- Needed: a holder for an emergency stop button on the back of a robot's head.
- The button must face straight up, so that a blow goes down into the wheels and doesn't push the robot away.
- Mounting face: a plastic panel, its top leaning back 10.5°, with a steel plate behind it. Two M4 threads in the steel are 56 mm apart, level with each other.
- Leads come through a 20 mm hole, midway between the screws and 7 mm lower.
- Button: a 22 mm device with a 30 mm mushroom. It needs a 22.3 mm hole, 26 mm of depth plus room for its leads, and a nut 28 mm across flats.
- Load: 200 N downward on the button.
- People brush past, so no sharp edges. Indoors, wiped clean.
- 150 a year.

A level top on a leaning wall, a hollow inside and two deep screw holes would need a complicated mould. At 150 a year the housing is printed in PA12 powder, which needs no tool and no draft.

It is a box 76 mm wide with 3 mm walls, open towards the panel, so the leads pass straight in. The button sits 38 mm behind the panel, where about 44 mm of depth lies below its seat. The bottom slopes up to the rear, and the outer edges are rounded.

The screws go in from behind, through 9 mm tunnels beside the button, and clamp 4 mm of nylon. A press of 200 N tips the housing about its lower edge: about 10 N m over 49 mm is 200 N, or 100 N a screw. The 3 mm top wall under the button still has to be tested at that load.

CAD program (FreeCAD, mm):

```python
"""Stop housing. Holds the rear stop button upright.

z points straight up and y to the robot's rear. The origin lies on the panel's outer face, level with the housing's top:
midway between the two screws, and 15 mm above them along the panel.
"""

import FreeCAD as App
import Part
from FreeCAD import Vector

SIDES = (1, -1)  # left, right
CLEAR = {3: 3.4, 4: 4.5, 5: 5.5, 6: 6.6, 8: 9}  # clearance holes
LEAN = 10.5
STOP_HOLE = 22.3
REAR_STOP_S = 1245
HOUSING, HOUSING_WALL, HOUSING_SCREWS, REAR_STOP_Y = (76, 60, 40, 66), 3, (28, 1230), 38

PANEL = App.Rotation(Vector(1, 0, 0), -LEAN)
TO_REAR = PANEL.multVec(Vector(0, 1, 0))  # square to the panel


def outline(corners, x, wall=0):
    """A face across x through corners (y, z, radius), each rounded by its radius; with wall, moved inward by it."""
    spots = [Vector(x, y, z) for y, z, r in corners]
    arcs = []
    for k, spot in enumerate(spots):
        r = corners[k][2]
        before = (spot - spots[k - 1]).normalize().cross(Vector(1, 0, 0))
        after = (spots[(k + 1) % len(spots)] - spot).normalize().cross(Vector(1, 0, 0))
        centre = spot - (before + after) * (r / (1 + before.dot(after)))
        middle = (before + after).normalize()
        arcs.append([centre + way * (r - wall) for way in (before, middle, after)])
    edges = []
    for k, arc in enumerate(arcs):
        edges.append(Part.Arc(*arc).toShape())
        edges.append(Part.LineSegment(arc[2], arcs[(k + 1) % len(arcs)][0]).toShape())
    return Part.Face(Part.Wire(edges))


def housing_body(wall=0):
    """The rear stop button's housing as a solid, run on into the header; with wall, the room inside it."""
    width, reach, drop, foot = HOUSING
    half = width / 2 - wall
    corners = [(-20, -foot, 6), (reach, -drop, 10), (reach, 0, 6), (-20, 0, 6)]
    body = outline(corners, -half, wall).extrude(Vector(2 * half, 0, 0))
    rims = [e for e in body.Edges if abs(abs(e.CenterOfMass.x) - half) < 1e-3]
    return body.makeFillet(4 - wall, rims)


screws = [PANEL.multVec(Vector(side * HOUSING_SCREWS[0], 0, HOUSING_SCREWS[1] - REAR_STOP_S)) for side in SIDES]

# the bosses run on into the header too
boss_room = housing_body(HOUSING_WALL / 2)
bosses = [
    Part.makeCylinder(7.5, 2 * HOUSING[1] + 30, at - TO_REAR * 30, TO_REAR).common(boss_room)
    for at in screws
]

housing = housing_body().cut(housing_body(HOUSING_WALL))
housing = housing.multiFuse(bosses).removeSplitter()

# keep what lies behind the panel's outer face
behind = Part.makeBox(200, 100, 200, Vector(-100, 0, -100))
behind.Placement = App.Placement(Vector(0, 0, 0), PANEL)
housing = housing.common(behind)

for at in screws:
    housing = housing.cut(Part.makeCylinder(CLEAR[4] / 2, 12, at - TO_REAR * 6, TO_REAR))
    housing = housing.cut(Part.makeCylinder(4.5, 2 * HOUSING[1], at + TO_REAR * 4, TO_REAR))
depth = HOUSING_WALL + 1
housing = housing.cut(Part.makeCylinder(STOP_HOLE / 2, 2 * depth, Vector(0, REAR_STOP_Y, -depth)))

result = housing.removeSplitter()
Part.show(result)
```
